A hollow shaft in a robot's elbow carries the drive for the wrist's bend. This gear turns it. Positions run along the shaft from the face of a circlip that holds the gear.

- Seat: 35 mm in diameter, ground 0.012 mm over size, with a flat key 6 × 4 × 14 from 3 to 17 mm, sunk 2.2 mm.
- At 19 mm stands a bearing's inner ring, 39 mm across, which the gear must hold in place.
- That ring lies inside another rotating shaft, with a 47 mm bore, whose end is at 17 mm. A further gear begins at 24 mm.
- Pinion: 24 teeth, module 1.5, 20°, centres 69 mm, teeth from −1 to 15 mm; backlash 0.06 mm.
- 15 N m at peak, reversing, 1,780 rpm, greased.
- Hard flanks can only be finished outside.
- 1,500 per year.

The centres and the pinion fix 68 teeth, 105 mm over the tips. At the pitch circle 15 N m is 294 N, so a 14 mm face is ample and the gear can be a plain disc. It is turned and hobbed from 16MnCr5 and case-hardened. Its bore is then ground, and its flanks are honed outside.

The disc ends 3 mm before the other shaft. A collar of 39 mm goes on from there into that shaft's bore and reaches the bearing's inner ring at 19 mm. So the gear is its own spacer, and the circlip holds both.

The bore is 35.00 mm, a light press on the seat, and the key secures the drive. Its keyway is broached right through. The collar's wall is only 2 mm, so the keyway slits it, which does no harm, since the collar only bears endwise.

CAD program (CadQuery, mm):

```python
"""B gear. The circlip's face, from which the brief measures, is at z = 150; z runs toward the bearing."""

import math
import cadquery as cq

LEAD = 0.5  # lead-in chamfer
PRESSURE_ANGLE, BACKLASH = 20, 0.06  # of a mesh, half of it off each gear
MODULE, TEETH = 1.5, 68
GEAR_START, GEAR_END = 150, 164
TIP = MODULE * (TEETH + 2) / 2
HUB = 39
HUB_LEAD = 0.3
R_INPUT_END = 169
TUBE_SEAT = 35
KEY_WIDTH, KEY_HEIGHT, KEY_DEPTH = 6, 4, 2.2  # DIN 6885-3 6x4x14


def tooth_half_angle(module, teeth, radius):
    """Half of what an involute tooth spans at that radius, in radians."""
    def involute(angle):
        return math.tan(angle) - angle

    pitch, pressure = module * teeth / 2, math.radians(PRESSURE_ANGLE)
    return (math.pi * module / 2 - BACKLASH / 2) / (2 * pitch) + involute(pressure) - involute(math.acos(min(1, pitch * math.cos(pressure) / radius)))


def spur_gaps():
    """What the hob takes out; a tooth stands on +x."""
    root = MODULE * (TEETH / 2 - 1.25)
    flank = []
    for k in range(7):
        radius = root + (TIP + 0.2 - root) * k / 6
        angle = math.pi / TEETH - tooth_half_angle(MODULE, TEETH, radius)
        flank.append((radius * math.cos(angle), radius * math.sin(angle)))
    other = [(u, -v) for u, v in reversed(flank)]
    gap = (
        cq.Workplane("XY", origin=(0, 0, GEAR_START - 0.1))
        .moveTo(*flank[0])
        .spline(flank[1:], includeCurrent=True)
        .lineTo(TIP + 2, 0)
        .lineTo(*other[0])
        .spline(other[1:], includeCurrent=True)
        .close()
        .extrude(GEAR_END - GEAR_START + 0.2)
        .val()
    )
    return (
        cq.Workplane("XY")
        .polarArray(0, 180 / TEETH, 360, TEETH)
        .eachpoint(lambda loc: gap.moved(loc))
    )


# A spur gear with its hub
blank = (
    cq.Workplane("XZ")
    .polyline([
        (TUBE_SEAT / 2 + LEAD, GEAR_START),
        (TIP - LEAD, GEAR_START),
        (TIP, GEAR_START + LEAD),
        (TIP, GEAR_END - LEAD),
        (TIP - LEAD, GEAR_END),
        (HUB / 2, GEAR_END),
        (HUB / 2, R_INPUT_END - HUB_LEAD),
        (HUB / 2 - HUB_LEAD, R_INPUT_END),
        (TUBE_SEAT / 2 + LEAD, R_INPUT_END),
        (TUBE_SEAT / 2, R_INPUT_END - LEAD),
        (TUBE_SEAT / 2, GEAR_START + LEAD),
    ])
    .close()
    .revolve(360, (0, 0, 0), (0, 1, 0))
)

keyway_top = TUBE_SEAT / 2 + KEY_HEIGHT - KEY_DEPTH + 0.3
keyway = cq.Workplane("XY", origin=(0, 0, GEAR_START)).box(
    keyway_top, KEY_WIDTH, R_INPUT_END - GEAR_START, centered=(False, True, False)
)

result = blank.cut(spur_gaps()).cut(keyway)
```
